Please do the metal striking face of a cushioned end stop. It ends the stroke in the same place each time, and it keeps the cushion's plunger from falling out. 6,000 a year, two in each slide.

It sits on the front of a steel sleeve, M6 × 0.5 outside with a 3.8 mm bore. Sleeve and nose together are screwed through a tapped hole of that thread, nose first. The plunger runs through your part: a 2.15 mm stem, 6.6 mm long up to a 3.65 mm collar. At rest its tip must stand 3.1 mm ahead of your striking face, with the collar resting on your back.

Blows reach 1,200 N against hardened steel or hard-anodised aluminium. The steel is a block that doesn't cover your whole face: 0.85 mm of the face's width stands past the block's side, and 0.25 mm past its top. Indoor air, some damp.

The plunger sets the overall length: 6.6 − 3.1 = 3.5 mm from striking face to back. I split that into a 1 mm head, which bears on the sleeve's end, and a 2.5 mm shank. The shank is 3.83 mm, a 0.03 mm press in the sleeve's bore, with a chamfer to start it.

The head is 5.3 mm across, because the thread it passes through has a minor diameter of about 5.46 mm. The 2.3 mm hole clears the stem by 0.15 mm and holds back the 3.65 mm collar. That leaves a striking ring of 17.9 mm². The steel block meets about 15.2 mm² of it, which makes a mean of 79 MPa at 1,200 N.

The ring must not wear, since it sets the end position. It is stainless 420, turned soft and hardened to 52 HRC. Then only the shank and the striking face are ground.

The part in CadQuery (millimetres):

```python
"""Stop nose. The hardened metal stop, with its face at z = 0; it keeps the plunger in the sleeve."""

import cadquery as cq

LEAD = 0.3
NOSE_D, NOSE_L, NOSE_SHANK_D, NOSE_SHANK_L, NOSE_BORE = 5.3, 1, 3.83, 2.5, 2.3

result = (
    cq.Workplane("XY")
    .circle(NOSE_D / 2)
    .extrude(NOSE_L)
    .faces(">Z")
    .workplane()
    .circle(NOSE_SHANK_D / 2)
    .extrude(NOSE_SHANK_L)
    .faces(">Z")
    .edges()
    .chamfer(LEAD)
    .faces(">Z")
    .workplane()
    .hole(NOSE_BORE)
)
```
